An overhead conveyor track in a paint booth is an I-section built up from two flanges and a web. This part is one flange of the stretch where the track leaves its loop.

- Middle line, from the bend's centre: an arc of 700 mm radius from 30° to 0°, then a straight 750 mm long, tangent at 0°.
- A 6 mm web stands on that line. The flanges before and after butt against the ends and take over this section.
- On the lower flanges, wheels of 100 mm diameter roll on both sides of the web, 22 to 48 mm from the middle line; their outer 3 mm are chamfered. Each presses with 350 N. In the bend the trolleys run up to 10 mm nearer its centre.
- The trolleys' arms pass 62 mm from the middle line.
- The work is earthed through wheels and track.
- Upper and lower flanges are the same part: 160 a year.

The wheels need an even, conducting path with as few joints as possible. I cut bend and straight in one piece from 10 mm S235 plate by laser. Two pieces would put another butt weld in the running surface, to be ground flush.

The flange is 94 mm wide. It reaches 47 mm from the middle line. On the straight that supports the wheels up to their chamfers at 45 mm and leaves 15 mm to the arms. In the bend the inner wheel keeps 12 mm of tread, and the outer arm passes 5 mm from the edge.

There the inner wheel's load acts up to 38 mm outside the web's face. If about 64 mm of flange length shares it, 350 N x 38 mm on a section 64 x 10 mm gives roughly 12 MPa. The outline is the same through the whole thickness, so a turned-over copy serves the other side of the loop. The flange is painted after welding, but the tread stays bare to earth the work.

The part in OpenSCAD (millimetres):

```openscad
// Neck flange.

$fn = 720;

BEND_R = 700;  // every bend has this radius
LEG_L = 750;
REVERSE = 30;
FLANGE_W = 94;
FLANGE_T = 10;

function polar(radius, degrees) = radius * [cos(degrees), sin(degrees)];

function arc(radius, start, end) =
    let (steps = ceil(abs(end - start) * $fn / 360))
    [for (i = [0:steps]) polar(radius, start + (end - start) * i / steps)];

// A reverse bend and the straight leg after it.
module neck_strip(wide) {
    inner = BEND_R - wide / 2;
    outer = BEND_R + wide / 2;
    polygon(concat(
        [[inner, -LEG_L], [outer, -LEG_L]],
        arc(outer, 0, REVERSE),
        arc(inner, REVERSE, 0)
    ));
}

linear_extrude(height = FLANGE_T)
    neck_strip(FLANGE_W);
```
